- The lower of two plates that hold a drone propeller's two folding blades and drive them from the motor.
- Datum: rotor axis, z 0 on the motor's top face.
- Motor: a boss 5 mm across with flats 4 mm apart, 1.1 high; an M1.6 thread on the axis clamps the stack.
- Blades: eyes 6.6 mm across and 3 thick turn on steel pins, 2 × 6 mm, at x ±5.5. The pins stand equally deep in both plates, which are 3.2 apart.
- Torque: up to 0.028 N·m. Thrust: 2.5 N.
- Pull of each blade at 17,000 rpm: about 70 N, shared by the two plates.
- The same plate must serve both directions of rotation.
- 120,000 a year; owners replace propellers themselves.

At full speed the blades' pull governs, not the thrust. Half of 70 N, 35 N, bears through the 2 mm pin on a hole 2.15 mm wide and 1.4 mm deep: 35 / (2 × 1.4) = 12.5 MPa, which glass-filled nylon carries well.

The plate is an oval, 19.6 × 8.6 mm, which covers the blade eyes and leaves 3.2 mm of material beyond each pin hole. It is 2.4 mm thick. The pins are 6 mm long and cross a 3.2 mm gap, so each end stands 1.4 mm deep; 1 mm of floor below keeps them from dropping out.

A pocket in the underside, 1.2 mm deep with two flats, fits the motor's boss with 0.1 mm of play. The flats carry the torque, so the central screw only clamps, through a 1.8 mm hole. The outline is symmetrical and serves either rotation.

It is injection moulded and gated at one end.

CAD program (build123d, mm):

```python
"""Lower hub."""

import math
from build123d import *

DRAFT = 0.8
SLIP = 0.15  # a plain steel pin in a cored hole, shut in at both ends
HUB_L = 19.6
HUB_W = 8.6
HUB_LOW_T = 2.4
HUB_GAP = 3.2
KEY_D, KEY_AF, KEY_H = 5, 4, 1.1  # the bell's driving boss
BLADE_PIN = 5.5
BLADE_PIN_D = 2
BLADE_PIN_L = 6


def tan(degrees):
    return math.tan(math.radians(degrees))


def pairs(*spots):
    return [(side * x, y) for x, y in spots for side in (1, -1)]


def spot(point, level, axis):
    """A sketch point in space: sketches across x are (y, z), across y (x, z), across z (x, y)."""
    a, b = point
    return Vector({"x": (level, a, b), "y": (a, level, b), "z": (a, b, level)}[axis])


def cone(at, d, start, end, draft=DRAFT, axis="z"):
    """Diameter d at start, narrowing by the draft toward end."""
    a, b = spot(at, start, axis), spot(at, end, axis)
    plane, h = Plane(a, z_dir=b - a), abs(end - start)
    return Solid.make_cone(d / 2, d / 2 - h * tan(draft), h, plane) if draft else Solid.make_cylinder(d / 2, h, plane)


def holes(spots, d, start, end, draft=0, axis="z"):
    add([cone(at, d, start, end, draft, axis) for at in spots], mode=Mode.SUBTRACT)


def hub_key(play):
    with BuildSketch() as key:
        Circle((KEY_D + play) / 2)
        Rectangle(KEY_AF + play, 2 * KEY_D, mode=Mode.INTERSECT)
    return key.sketch


key = hub_key(0.1)
with BuildPart() as hub:
    with BuildSketch():
        SlotOverall(HUB_L, HUB_W)
    extrude(amount=HUB_LOW_T)
    chamfer(hub.edges().group_by(Axis.Z)[0], 0.4)
    extrude(key, amount=KEY_H + 0.1, mode=Mode.SUBTRACT)
    holes(pairs((BLADE_PIN, 0)), BLADE_PIN_D + SLIP, HUB_LOW_T, HUB_LOW_T - (BLADE_PIN_L - HUB_GAP) / 2)
    holes([(0, 0)], 1.8, 0, HUB_LOW_T)

result = hub.part
```
